Lowest plate of a wheeled waiter robot; drives, castors, batteries and frame are fixed to it. Datum: its centre, x left, y back, in mm.
- A shell slides down past it: bore radius 270, with six 40 wide lugs reaching in to radius 246, at 30° and every 60°.
- Wheels 150 × 40 at x ±190, y 0 are pulled 16 outward, then dropped. Drive bodies 64 wide lie between them; their motors drop out.
- Front castors sweep 101 diameter at (±78, −184). Rear castors: M6, 48 square, round (±142, 164).
- M8 pillars (±126, ±126); M8 rods (±149, ±48).
- M4: (±25, 95), (±25, 195), (±55, −70), (−117, 64), (−57, 64).
- Cable bushings, 20 hole: (0, −100), (−142, 88).
- Welded on, fore and aft: ribs, x ±100; castor bridges, x ±17, ±139.
- Worst load: 600 N up at radius 266, through a 44 wide tab welded underneath from radius 207 outward.
- 150 a year.

The worst load settles the steel. 600 N acting 59 mm outside the tab's inner end gives 35 N m. Carried by a strip about 60 mm wide and 3.42 mm thick, that is roughly 300 MPa: too much for S235, within S355.

The plate is a flat laser-cut disc, so all openings and holes come in one cut. At 530 mm across it clears the shell's bore by 5 mm. Six notches, 52 wide and cut in to radius 243, let the lugs pass with 3 mm inside and 6 mm at each side.

Each wheel window leaves 5 mm round the wheel and 16 mm more outside, and a 70 mm slot joins the two for the drives. That leaves little over 20 mm of plate outside each window at the narrowest point, so the ribs must bridge the slot. 

The castor windows are 106 mm, 50 mm apart; the bridges stiffen that strip. Holes of 8.7 and 5.4 mm take pressed-in nuts.

The part in FreeCAD (millimetres):

```python
"""Bottom deck."""

import math
import FreeCAD as App
import Part
from FreeCAD import Vector

LUG_ROUND = 9
LUG_ANGLES = range(30, 360, 60)
PLATE = 3.42
DECK_D = 530
PILLAR_XY = 126
CLINCH = {4: (5.4, 7.9, 2), 6: (8.7, 11, 4)}  # self-clinching nuts: hole, body, height
NOTCH_R = 243
NOTCH_W = 52
BUSHINGS = [(0, -100), (-142, 88)]
BUSHING = (20, 17.6, 23)
CASTOR_R, CASTOR_ANGLES, FRONT_R, FRONT_ANGLES = 217, (131, 49), 200, (-113, -67)
FRONT_WINDOW = 106
WHEEL_D = 150
WHEEL_W = 40
WHEEL_X = 190
WHEEL_PULL = 16  # room beside each wheel: it comes off its hub and drops out below
CARRIER_X = 132
CARRIER_T = 34
CARRIER_W = 64
ROD_Y = 48
ROD_HOLE = 8.4  # the carrier lines the rods up before their nuts are drawn to 5 N m
ROD_X = CARRIER_X + CARRIER_T / 2
BATTERY_Y = 145
HOLDER_SCREWS = (50, 100)
BRACKET_Y = -86
BRACKET_SCREWS = [(-55, BRACKET_Y + 16), (55, BRACKET_Y + 16)]
READER_AT = (-87, 64)
READER_SCREWS = 60
CASTOR_HX = 48  # bolt holes apart, along the plate's length
CASTOR_HY = 48  # bolt holes apart, along its width


def grid(dx, dy, at=(0, 0)):
    """The corners of a rectangle, or the ends of a line if one side is 0."""
    return sorted({(at[0] + i * dx / 2, at[1] + j * dy / 2) for i in (-1, 1) for j in (-1, 1)})


def polar(r, degrees):
    return r * math.cos(math.radians(degrees)), r * math.sin(math.radians(degrees))


PILLARS = grid(2 * PILLAR_XY, 2 * PILLAR_XY)
RODS = [(side * ROD_X, side * y) for side in (1, -1) for y in (-ROD_Y, ROD_Y)]
CASTORS = [polar(CASTOR_R, a) for a in CASTOR_ANGLES]
FRONT_CASTORS = [polar(FRONT_R, a) for a in FRONT_ANGLES]
CASTOR_SCREWS = [at for castor in CASTORS for at in grid(CASTOR_HX, CASTOR_HY, castor)]
HOLDER_NUTS = grid(*HOLDER_SCREWS, (0, BATTERY_Y))


def cylinders(holes):
    """{diameter: places} as cylinders through the plate."""
    return [Part.makeCylinder(d / 2, PLATE + 2, Vector(x, y, -1)) for d, places in holes.items() for x, y in places]


def window(length, width, x=0):
    """A rectangular opening centred on (x, 0)."""
    return Part.makeBox(length, width, PLATE + 2, Vector(x - length / 2, -width / 2, -1))


Z = Vector(0, 0, 1)

# the disc's seam lies in the first notch
deck = Part.makeCylinder(DECK_D / 2, PLATE).rotated(Vector(), Z, LUG_ANGLES[0])
notch = window(NOTCH_W, NOTCH_W, NOTCH_R + NOTCH_W / 2)
openings = [notch.rotated(Vector(), Z, a) for a in LUG_ANGLES]  # the skirt's lugs pass here
openings += [window(WHEEL_W + 10 + WHEEL_PULL, WHEEL_D + 10, side * (WHEEL_X + WHEEL_PULL / 2)) for side in (1, -1)]
openings.append(window(2 * WHEEL_X, CARRIER_W + 6))  # a gearmotor slides inward and drops out below
for opening in openings:
    deck = deck.cut(opening)
deck = deck.removeSplitter()
deck = deck.makeFillet(LUG_ROUND, [e for e in deck.Edges if e.BoundBox.ZLength > PLATE / 2])

deck = deck.cut(cylinders({CLINCH[6][0]: CASTOR_SCREWS, CLINCH[4][0]: HOLDER_NUTS + BRACKET_SCREWS, 8.5: PILLARS, ROD_HOLE: RODS,
                           4.5: grid(READER_SCREWS, 0, READER_AT), BUSHING[0]: BUSHINGS, FRONT_WINDOW: FRONT_CASTORS}))

result = deck
Part.show(result)
```
